Inside a fibre plug, epoxy and then a bare fibre must reach the ferrule holder from behind without touching the spring on the way. This part is the passage.

Datum: the shoulder where the holder's tail begins. The tail is 1.08 mm in diameter and 1.8 mm long, with a 1.14 mm barb. The passage runs through a spring of 1.45 mm bore, then through a brass post of 1.5 mm bore that ends 20.2 mm behind the datum. The cable's jacket starts at 22.0 mm. The fibre has a 0.6 mm buffer.

On mating, the holder moves back by up to 1.4 mm and takes this part with it. It must slide freely, even with traces of epoxy about, and must not touch the jacket. Quantity: 800,000 a year.

PTFE slides easily and epoxy hardly sticks to it, so a smear won't lock the ferrule. A plain length of extruded tube does the job.

The outside is 1.25 mm and the wall 0.1 mm. The 1.05 mm bore stretches over the 1.08 mm tail, and the barb holds it. There the tube swells to 1.34 mm at most, still inside the spring's 1.45 mm. The buffer has 0.22 mm a side to pass.

I cut it 20.2 mm long, flush with the post's end, so the needle and the fibre find its mouth in the open. When the holder goes back 1.4 mm the tube reaches 21.6 mm, 0.4 mm short of the jacket.

The part in OpenSCAD (millimetres):

```openscad
// Guide tube. It runs back along +x from the holder's shoulder, the brief's datum, which lies at x = 7.8.

$fn = 96;

stem_end = 7.8;
guide_d = 1.25;
guide_wall = 0.1;
guide_l = 20.2;  // it ends flush with the post; on the barb it swells to 1.34 at most, inside the spring's 1.45

translate([stem_end, 0, 0])
    rotate([90, 0, 90])
        linear_extrude(guide_l)
            difference() {
                circle(d = guide_d);
                circle(d = guide_d - 2 * guide_wall);
            }
```
